A robot's elbow barrel holds a reducer and, behind it, a motor. One piece must centre both and seat them on the barrel.

Heights are measured from the barrel's threaded shoulder toward the reducer.

- The barrel's seat is 189 mm in diameter.
- The reducer's flange rests at 44. Its 160 mm pilot reaches down to 20, and its turning rear end, 134 in diameter, to 16.
- Twelve M8 screws on a 175 circle, the first at 0°, pass from the reducer into the shoulder. Each is tightened to 17 kN.
- The motor comes from below, with its face at 0. It has a 110 mm pilot and four M8 screws on a 145 circle at 45°, which reach 13 mm past its flange.
- Grease must escape sideways at height 17, at −45°.
- The reducer's reaction torque peaks at 1,700 N m.

Here the reducer is short enough for a plain cup, 44 mm high, with no step outside.

Its floor is 14 mm thick. That holds the motor's 13 mm of thread and leaves 2 mm of air under the turning end. The 160 mm bore takes the reducer's pilot and runs straight down to the floor, so one turned diameter serves as seat and clearance.

The wall is what remains between that bore and the barrel's seat, about 14 mm. The 9 mm screw holes leave only 2.4 mm outside them, but the wall is clamped end to end and held in the seat. Friction carries 12 x 17 x 0.15 x 0.0875 = 2.7 kN m, against 1.7.

The 5 mm grease way leaves just above the floor, between two screws.

An open cup draws easily from a metal mould, so it is gravity die cast in A356 and turned on its fits.

CAD program (CadQuery, mm):

```python
"""J3 adapter."""

import math
import cadquery as cq

LEAD_IN = 0.5
PILOT_PLAY = 0.12  # on large spigots, whose seats are milled round and not bored
CLEARANCE = {8: 9}
PORT_WAY = 5

# the motor's frame
MOTOR_SPIGOT = 110
MOUNT_PCD, MOUNT_SCREW = 145, 8

# the reducer
OUTSIDE, SPIGOT = 189, 160
CASE_PCD, CASE_SCREWS, CASE_SCREW = 175, 12, 8

ADAPTER_FLOOR = 14
ADAPTER = 44  # its length
OUTLET = (17, -45)  # for the grease, behind the reducer: height over the motor's face, angle

rim = (OUTSIDE - PILOT_PLAY) / 2
cup = SPIGOT / 2
height, angle = OUTLET

# z = 0 is the face for the motor
body = (
    cq.Workplane("XY")
    .circle(rim).circle(MOTOR_SPIGOT / 2).extrude(ADAPTER_FLOOR)
    .union(
        cq.Workplane("XY", origin=(0, 0, ADAPTER_FLOOR))
        .circle(rim).circle(cup).extrude(ADAPTER - ADAPTER_FLOOR)
    )
)

# square outside corners
body = body.edges(cq.selectors.RadiusNthSelector(0)).edges(">Z").chamfer(LEAD_IN)
body = body.faces("<Z or >Z").edges().chamfer(LEAD_IN)

# screws of the reducer's case, and threads for the motor's
body = (
    body
    .copyWorkplane(cq.Workplane("XY", origin=(0, 0, ADAPTER)))
    .polarArray(CASE_PCD / 2, 0, 360, CASE_SCREWS)
    .hole(CLEARANCE[CASE_SCREW])
    .copyWorkplane(cq.Workplane("XY", origin=(0, 0, ADAPTER_FLOOR)))
    .polarArray(MOUNT_PCD / 2, 45, 360, 4)
    .hole(MOUNT_SCREW)
)

# grease outlet
outward = (math.cos(math.radians(angle)), math.sin(math.radians(angle)), 0)
outlet = (
    cq.Workplane(cq.Plane(origin=(0, 0, height), xDir=(0, 0, 1), normal=outward))
    .workplane(offset=cup - 1)
    .circle(PORT_WAY / 2)
    .extrude(rim - cup + 2)
)

result = body.cut(outlet)
```
